Lagging is needed for the rear wall of a stainless coolant tank, which holds water and glycol at about 3 °C in a 22 °C room and must not drip with dew. The datum is the middle of the wall's lower edge, seen from behind. The wall is 100 mm wide and, with its lid, 154 mm high. It stands on a ledge 12 mm deep, which is the edge of the tank's own 4 mm steel floor and lies on a 6 mm plastic plinth, and 10 mm of lagging already covers each side wall. Three hoses of 12 mm outside diameter, pushed over 8 mm steel stubs that stand 28 mm out of the wall, come straight out: 30 mm right and 122.8 up, 10 left and 139.8 up, and 20 left and 8.8 up. There is 65 mm free behind the wall. Forty tanks are built a year, with one such piece each.

Dew is the real test, so the outer face must stay warm. With 10 mm of closed-cell foam at about 0.035 W/m K and still air at 8 W/m² K, it settles near 22 − 19 × 0.125 / 0.411 = 16 °C. That is above the dew point in a room at 50% humidity. Closed cells also keep moisture from soaking in.

The pad is 120 × 154 mm, so it covers the edges of the side lagging and leaves no bare corner. At 10 mm thick it stays within the ledge's 12 mm depth.

The two upper hoses pass through 12 mm round holes, which fit closely and let in little air, provided that the hoses are pushed right up to the wall; short of it, a gap of 2 mm stays open round the cold stub. The lowest hose would leave only 2.8 mm of foam beneath it, which would tear, so its opening is a notch that runs out at the lower edge. The laser cuts outline, holes and notch from sheet in one pass without a die.

The pad alone would leave cold steel bare, which gathers dew, as the dew point at 50% humidity is 11 °C: about 50 mm² of wall in the notch under the lowest hose, and the ledge's 4 mm rear edge with 2 mm of its top. A strip of soft self-adhesive closed-cell foam covers them, 120 mm long, 20 high and 6 thick. It runs from the foot of the plinth over the ledge's edge and 10 mm up the pad, and reaches 18 mm out of the 65 mm behind the wall. A round-bottomed notch in its upper edge, 11 wide and 6.7 deep, grips the 12 mm hose. The strip is cut flat, and pressed on when the tank stands on its plinth, before the hoses go on. Its face settles near 22 − 19 × 0.125 / 0.296 = 14 °C, and near 12 °C at its step, where 4 mm of foam covers the ledge's corner.

The floor's 4 mm edge on either side, from the ledge's end forward, is out of this pad's reach, and gathers dew until it is covered too. Before tanks are built, a strip of the same foam, 124 mm long, 10 high and 6 thick, must go along each side of floor and plinth, under the side lagging and the pad's overhang. The designer of the side lagging is asked for both.

CAD program (CadQuery, mm):

```python
"""Tank rear pad."""

import cadquery as cq

MODULE_Z = (40, 549)
MODULE_SKIN = 1.2
MODULE_BASE = 6
MODULE_FLOOR = MODULE_Z[0] + MODULE_SKIN + MODULE_BASE
TANK_AT = (-35, 480)
TANK = (100, 150, 2, 4)
TANK_PLATE = 4
TANK_PLINTH = 6
TANK_Z = MODULE_FLOOR + TANK_PLINTH + TANK_PLATE, MODULE_FLOOR + TANK_PLINTH + TANK_PLATE + TANK[1]
LAGGING = 10
TANK_EAR = 12  # the ledge's depth
FOOT_STRIP = 6, 10, 11  # its thickness, its lap on the pad, and the width of the notch that grips the hose
BULKHEADS = {"filler": ("Filler", -65, 180), "vent": ("Overflow", -25, 197), "drain": ("Drain cock", -15, 66)}
HOSE_D = 12


def size(span):
    return span[1] - span[0]


def slab(width, ys, zs):
    """A block centred on x = 0 that spans ys and zs."""
    return cq.Workplane("XY", origin=(0, ys[0], zs[0])).box(width, size(ys), size(zs), centered=(True, False, False))


def tank_ports():
    """Filler, vent and drain, as (x, y) on the pad, seen from behind the tank."""
    return [(TANK_AT[0] - x, z) for _, x, z in BULKHEADS.values()]


def tank_pad(width):
    """Datum: on the room's floor, 57.2 below the middle of the lower edge of the wall that faces that way. Each stub passes a hole; one that lies low, a notch."""
    pad = slab(width, (TANK_Z[0], TANK_Z[1] + TANK_PLATE), (0, LAGGING))
    for x, y in tank_ports():
        if y - TANK_Z[0] < HOSE_D:
            cutter = cq.Workplane("XY").center(x, y - HOSE_D / 2).slot2D(2 * HOSE_D, HOSE_D, 90)
        else:
            cutter = cq.Workplane("XY").center(x, y).circle(HOSE_D / 2)
        pad = pad.cut(cutter.extrude(LAGGING))
    return pad


def foot_strip(width):
    """A second piece, of soft foam, drawn as it lies when pressed on: from the plinth's foot over the ledge's edge and up the pad. It keeps dew off the ledge and off the wall under a low hose."""
    thickness, lap, notch = FOOT_STRIP
    strip = slab(width, (TANK_Z[0], TANK_Z[0] + lap), (LAGGING, LAGGING + thickness)).union(
        slab(width, (MODULE_FLOOR, TANK_Z[0]), (TANK_EAR, TANK_EAR + thickness))
    )
    for x, y in tank_ports():
        if y - TANK_Z[0] < HOSE_D:
            strip = strip.cut(
                cq.Workplane("XY", origin=(x, y + notch / 2, LAGGING)).slot2D(2 * notch, notch, 90).extrude(thickness)
            )
    return strip


def make_tank_rear_pad():
    width = TANK[0] + 2 * LAGGING
    return tank_pad(width).union(foot_strip(width))


result = make_tank_rear_pad()
```
